Where a servo motor's power lead, 7 mm thick, meets the body, a small hood must turn its four cores down into the housing, hold the lead against pull, push and twist, and keep dust and water jets out to IP65. It stands on a 1 mm gasket on a flat 30.4 mm wide; from the hood's front edge the housing's 11 mm wire hole is centred at 11.5 mm and two M3 threads at 9.5 mm, 10.4 mm either side of the middle, their screws sealed by washers of 5.5 mm. The lead leaves forward, its axis 6 mm above the base, and carries a soft bush with a flat-footed neck 9.5 mm wide and a flange 2.2 mm thick, standing 1.8 mm behind the front edge, 23.8 mm wide at its foot and 11.3 mm at its top, 11.2 mm up; 20 mm of height is free, and the yearly need is 10,000.

The bush does the holding if the hood gives its flange a pocket. A front wall, 1.8 mm thick at its foot, stops a pull, and a second wall behind the flange, 1.4 mm thick, stops a push. The neck's flat foot lies on the gasket, so the lead cannot twist. The window is 9.2 mm wide and squeezes the neck by 0.15 mm a side, which seals it.

Glass-filled PA6 is stiff enough to keep that squeeze and moulds in an open-and-shut tool, since its rooms open downwards and its screw wells upwards. The front face leans 3° because the two mould halves shut against each other in the lead's window.

The hood is 30 × 20 mm and 13 mm high, with sides sloping in to 13.5 mm at the top. Its roof is 1.7 mm thick. Each screw stands in a well 6 mm wide, on a 2.5 mm floor, inside a boss that reaches the roof, so the screw holes stay separate from the room for the cores.

The model, in CadQuery:

```python
"""Power outlet."""

from math import radians, tan
import cadquery as cq

DRAFT = 1
OUTLET_WALL, OUTLET_FLOOR, OUTLET_WELL_D, OUTLET_BOSS_D, OUTLET_HOLE_D = 2, 2.5, 6, 8.8, 3.2
POWER_W = 30
POWER_L = 20
POWER_H = 13
POWER_TOP_W, POWER_TOP_L, POWER_SKIRT = 13.5, 14.5, 3
POWER_FRONT_DRAFT = 3  # the mould's halves shut on each other in this face's window
POWER_SCREW_X, POWER_SCREW_Y = 10.4, 9.5
POWER_CABLE_H = 6
ANCHOR_W = 9.2
ANCHOR_WALL = 1.8
ANCHOR_FLANGE_T = 2.2
ANCHOR_L = 5.4


def lean(height, angle=DRAFT):
    return height * tan(radians(angle))


POWER_SCREWS = [(s * POWER_SCREW_X, POWER_SCREW_Y) for s in (-1, 1)]


def holes(places, d, z0, z1):
    return cq.Workplane("XY", origin=(0, 0, z0)).pushPoints(places).circle(d / 2).extrude(z1 - z0)


def cones(places, d0, z0, d1, z1):
    cone = cq.Solid.makeCone(d0 / 2, d1 / 2, z1 - z0)
    return (
        cq.Workplane("XY", origin=(0, 0, z0))
        .pushPoints(places)
        .eachpoint(lambda loc: cone.moved(loc), useLocalCoordinates=True)
    )


def hipped(levels, corner=1):
    """A block with flat sloping faces and rounded hips; each level: width, front, rear, height."""
    sections = [
        cq.Face.makePlane(y1 - y0, width, (0, (y0 + y1) / 2, z), (0, 0, 1)).outerWire()
        for width, y0, y1, z in levels
    ]
    block = cq.Workplane(obj=cq.Solid.makeLoft(sections, True)).clean()
    return block.edges().filter(lambda edge: edge.BoundingBox().zlen > 0.5).fillet(corner)


def screw_wells(places, height):
    return holes(places, OUTLET_HOLE_D, 0, OUTLET_FLOOR).union(
        cones(places, OUTLET_WELL_D, OUTLET_FLOOR, OUTLET_WELL_D + 2 * lean(height - OUTLET_FLOOR), height)
    )


POWER_ROOF = POWER_H - OUTLET_WALL + 0.3


def power_hollow(y0, y1, y1_top, corner=1):
    """Room under the outlet's sloping sides, from y0 to y1."""
    wide = POWER_W - 3 * OUTLET_WALL
    return hipped(
        [
            (wide, y0, y1, 0),
            (wide - 0.2, y0 + 0.05, y1 - 0.05, POWER_SKIRT),
            (POWER_TOP_W - 2, y0 + 0.15, y1_top - 0.15, POWER_ROOF),
        ],
        corner,
    )


def anchor_neck():
    """Round over the lead and flat on the gasket, so that it cannot turn."""
    r = ANCHOR_W / 2
    return (
        cq.Workplane("XZ")
        .moveTo(-r, POWER_CABLE_H)
        .lineTo(-r - 0.1, 0)
        .lineTo(r + 0.1, 0)
        .lineTo(r, POWER_CABLE_H)
        .threePointArc((0, POWER_CABLE_H + r), (-r, POWER_CABLE_H))
        .close()
        .extrude(-(ANCHOR_L + 0.5))
    )


def power_outlet_room():
    """The room for the cores, and before it the pocket for the bush's flange."""
    return (
        power_hollow(ANCHOR_L, POWER_L - OUTLET_WALL, POWER_TOP_L - 1)
        .cut(cones(POWER_SCREWS, OUTLET_BOSS_D, 0, OUTLET_BOSS_D + 2 * lean(POWER_ROOF), POWER_ROOF))
        .union(power_hollow(ANCHOR_WALL, ANCHOR_WALL + ANCHOR_FLANGE_T, ANCHOR_WALL + ANCHOR_FLANGE_T, corner=0.5))
        .union(anchor_neck())
    )


def power_hood():
    return hipped(
        [
            (POWER_W, 0, POWER_L, 0),
            (
                POWER_W - 2 * lean(POWER_SKIRT),
                lean(POWER_SKIRT, POWER_FRONT_DRAFT),
                POWER_L - lean(POWER_SKIRT),
                POWER_SKIRT,
            ),
            (POWER_TOP_W, lean(POWER_H, POWER_FRONT_DRAFT), POWER_TOP_L, POWER_H),
        ]
    )


result = power_hood().cut(power_outlet_room()).cut(screw_wells(POWER_SCREWS, POWER_H))
```
